On a robot's cane, a thin tube is bonded into a thicker post. The step and the glue line at the post's mouth need a cover that a hand can slide over.

- Post: 18 mm outside diameter; its end face is the datum, z = 0.
- Tube: 14 mm outside diameter, on the same axis, running upward from the post.
- The cover goes on from the tube's lower end before the post is bonded, and must then stay put without glue.
- An opened equipment lid leans on the bare tube at z = 103 mm, so the cover must end well below that.
- It carries no load beyond a passing hand. Dry indoor air.
- One piece a year.

This is a plain sleeve that has to grip a tube by itself. Acetal suits it: it turns cleanly from 20 mm rod, slides without scoring the aluminium, and stretches enough for a press fit.

The bore is 13.9 mm for a 14 mm tube. That stretches it by 0.1 / 14 = 0.7 %, which holds it in place. At a modulus of 2800 MPa it presses on the tube with 0.0071 × 2800 / ((18² + 14²) / (18² − 14²) + 0.35) = 4.5 MPa, so with a friction of 0.2 it would take 0.2 × 4.5 × π × 14 × 36 = 1400 N to push it along cold, too much for bare hands. It is therefore warmed in boiling water first, which opens the bore by 80 K × 0.00011 × 13.9 = 0.12 mm, and slid on at once with gloved hands, until its lower face is 40 mm past the tube's end, the length that the post takes. That leaves only 0.02 mm of play, which some 15 K of cooling takes up, so a long sash clamp and a piece of wider tube, over 40 mm long, lie ready to push it the rest of the way if it grips early; the clamp gives 1400 N with ease. A 0.5 mm countersink at the upper end leads it onto the tube, since that end goes on first.

Outside it is turned to 18 mm, flush with the post (18 mm rod comes a few tenths over its size and would stand proud), and its square lower face stands on the post's end and hides the joint. The upper outer edge has a 0.5 mm chamfer. At 36 mm long it ends 67 mm below the lid's resting place.

CAD program (CadQuery, mm):

```python
"""Post tip. The white sleeve over the joint of the two tubes; it is pressed on the cane and stands on the post at z = 0."""

import cadquery as cq

EDGE = 0.5  # chamfer of turned edges
POST_D = 18
TIP_L = 36
TIP_BORE = 13.9

result = (
    cq.Workplane("XY")
    .circle(POST_D / 2)
    .extrude(TIP_L)
    .faces(">Z")
    .edges()
    .chamfer(EDGE)
    .faces(">Z")
    .workplane()
    .cskHole(TIP_BORE, TIP_BORE + 2 * EDGE, 90)
)
```
